A lamp column stands on a robot's base. Between the column and the steel plate that carries it goes this part, which also holds the inner edge of the base's sheet deck. Everything is centred on the column's axis.

- Column: extruded aluminium, 200 mm across its ribs. Six M6 screws come up from below on a 184 mm circle.
- Six lamp holders stand on it, midway between those screws, on a 168 mm circle: an M4 screw from below each, and a 4 mm peg 9 mm further in.
- Deck: it lies on the part's upper face, level with the column's foot, with a 207 mm hole. Six M4 screws from above, on a 224 mm circle, in line with the lamps.
- Cables pass up the middle through 110 mm.
- The steel plate lies 4.76 mm below the column's foot.
- Load: 77 N m of tilting moment. Bare UV light falls on its upper face between the ribs.
- 500 a year.

The gap to fill is 4.76 mm, which is a stock gauge, so the part is a flat disc, laser cut and tapped. The tilting moment passes through it as pressure and as pull in the six M6 screws, at most 4 × 77/(6 × 0.184) = 280 N each. Strength therefore doesn't decide the material. Aluminium 5052 weighs about 0.45 kg here against 1.3 kg in steel, and doesn't suffer from UV.

The disc is 240 mm across. That puts a rim 16.5 mm wide under the deck's edge and 6 mm of metal outside the deck screws' holes. Their M4 threads are cut straight into the disc and get nearly seven turns, so nobody has to hold a nut under the deck.

The column and holder screws only pass through, in 6.6 and 4.5 mm holes. A second ring of 4.5 mm holes takes the holders' pegs and keeps them from turning.

CAD program (build123d, mm):

```python
"""Foot flange. z = 0 is its lower face, on the steel plate; the column's foot is at z = THICK."""

import math
from build123d import *

THICK = 4.76
CLEAR = {3: 3.4, 4: 4.5, 6: 6.6, 12: 13.5}  # ISO 273 medium
COLUMN_TWIST = -12
LAMPS = 6
PORT_R = 92
LAMP_R = 84
HOLDER_PEG = 9
FLANGE_D, CABLE_BORE, DECK_SCREW_R = 240, 110, 112
LOW = (Align.CENTER, Align.CENTER, Align.MIN)


def sin(angle):
    return math.sin(math.radians(angle))


def cos(angle):
    return math.cos(math.radians(angle))


def ring(radius, count, start=0):
    """Points round the origin; start is measured from -y toward +x."""
    return [(radius * sin(start + 360 * k / count), -radius * cos(start + 360 * k / count)) for k in range(count)]


def bore(plane, points, d, depth):
    """Holes from a plane along its normal."""
    with Locations(plane), Locations(*points):
        Cylinder(d / 2, depth, align=LOW, mode=Mode.SUBTRACT)


LAMP_POINTS, PEG_POINTS = ring(LAMP_R, LAMPS, COLUMN_TWIST), ring(LAMP_R - HOLDER_PEG, LAMPS, COLUMN_TWIST)
PORT_POINTS = ring(PORT_R, LAMPS, COLUMN_TWIST + 180 / LAMPS)
DECK_POINTS = ring(DECK_SCREW_R, LAMPS, COLUMN_TWIST)

with BuildPart() as p:
    Cylinder(FLANGE_D / 2, THICK, align=LOW)
    Hole(CABLE_BORE / 2)
    bore(Plane.XY, PORT_POINTS, CLEAR[6], THICK)
    bore(Plane.XY, LAMP_POINTS + PEG_POINTS, CLEAR[4], THICK)
    bore(Plane.XY, DECK_POINTS, 4, THICK)

result = p.part
```
